Design the pull for a small drawer, worked with two fingers.

It sits at the centre of a leatherette-covered panel, 45 mm high. An M3 screw comes through the panel from behind and stands 4.5 mm out of its front face, or up to 5.7 mm once the covers have settled. The hole in the panel is 3.4 mm wide.

The worst load is 100 N pressed straight down on the tip, with the drawer shut. Normal pulls are under 10 N. The pull is handled daily in a dry room and should match bright metal fittings. It must not cut into the cover. We need 20,000 a year.

Fingers need something to hook behind, and the screw needs enough metal round it. I turn the knob from C360 brass bar, which cuts cleanly and takes a thread well, and nickel-plate it.

It is 9 mm high, with an 8.1 mm head, a 4.7 mm neck and a 9.5 mm foot. The neck's 1.5 mm radius lets a round tool reach it. At the neck, 100 N on a 6 mm lever bends a ring of 4.7 mm outside and 3 mm inside: 605 N mm / 8.3 mm³ = 73 MPa, which brass carries.

The flat foot covers the hole and spreads the pressure on the cover. The load tips the knob about the foot's lower edge, and a square edge could cut into the cover there, so it has a 0.3 mm radius. The flat then ends 4.45 mm from the axis, and the load puts 100 x 9 / 4.45 = 202 N on the screw, against 190 N with a square edge.

The thread is 7.2 mm deep in an 8 mm hole, so even the longest screw end doesn't bottom. That leaves 1 mm under the crown, provided the hole is finished with a flat-bottomed drill: the point of an ordinary one would go 0.75 mm deeper and leave only 0.25 mm.

The model, in FreeCAD:

```python
"""Knob, standing on its foot: z = 0 is the panel's front face, and z points out of the panel."""

import FreeCAD as App
import Part
from FreeCAD import Vector
from math import cos, radians, sin, tan

KNOB_L, KNOB_FOOT_D, DOME_R, HEAD_R, NECK_R = 9, 9.5, 7, 2.5, 1.5
DOME_ARC, HEAD_ARC = 20, 125  # degrees
FOOT_R = 0.3  # lower edge of the foot, which must not cut into the cover
KNOB_SCREW = 3
KNOB_DRILL, KNOB_TAPPED, KNOB_DRILLED = 2.5, 7.2, 8


def polar(center, radius, angle):
    """The point at radius and angle (degrees) about center."""
    return center + Vector(radius * cos(radians(angle)), 0, radius * sin(radians(angle)))


def knob_profile():
    """(radius, height) from the tip over head and neck to the rim of the foot."""
    dome_end = 90 - DOME_ARC
    head_end = dome_end - HEAD_ARC
    dome = Vector(0, 0, KNOB_L - DOME_R)
    head = polar(dome, DOME_R - HEAD_R, dome_end)
    neck = polar(head, HEAD_R + NECK_R, head_end)
    foot = polar(neck, NECK_R, dome_end + 180)
    rim_z = foot.z - (KNOB_FOOT_D / 2 - foot.x) * tan(radians(DOME_ARC))

    tip = Vector(0, 0, KNOB_L)
    dome_rim = polar(dome, DOME_R, dome_end)
    head_rim = polar(head, HEAD_R, head_end)
    rim = Vector(KNOB_FOOT_D / 2, 0, rim_z)
    return [
        Part.Arc(tip, polar(dome, DOME_R, 90 - DOME_ARC / 2), dome_rim).toShape(),
        Part.Arc(dome_rim, polar(head, HEAD_R, dome_end - HEAD_ARC / 2), head_rim).toShape(),
        Part.Arc(head_rim, polar(neck, NECK_R, head_end + 180 + HEAD_ARC / 2), foot).toShape(),
        Part.LineSegment(foot, rim).toShape(),
    ], rim


edges, rim = knob_profile()
foot_side = Vector(KNOB_FOOT_D / 2, 0, FOOT_R)
foot_center = Vector(KNOB_FOOT_D / 2 - FOOT_R, 0, FOOT_R)
foot_bottom = Vector(KNOB_FOOT_D / 2 - FOOT_R, 0, 0)
edges += [
    Part.LineSegment(rim, foot_side).toShape(),
    Part.Arc(foot_side, polar(foot_center, FOOT_R, -45), foot_bottom).toShape(),
    Part.LineSegment(foot_bottom, Vector(0, 0, 0)).toShape(),
    Part.LineSegment(Vector(0, 0, 0), Vector(0, 0, KNOB_L)).toShape(),
]

knob = Part.Face(Part.Wire(edges)).revolve(Vector(0, 0, 0), Vector(0, 0, 1), 360)
knob = knob.cut(Part.makeCylinder(KNOB_SCREW / 2, KNOB_TAPPED))
knob = knob.cut(Part.makeCylinder(KNOB_DRILL / 2, KNOB_DRILLED))

result = knob
Part.show(result)
```
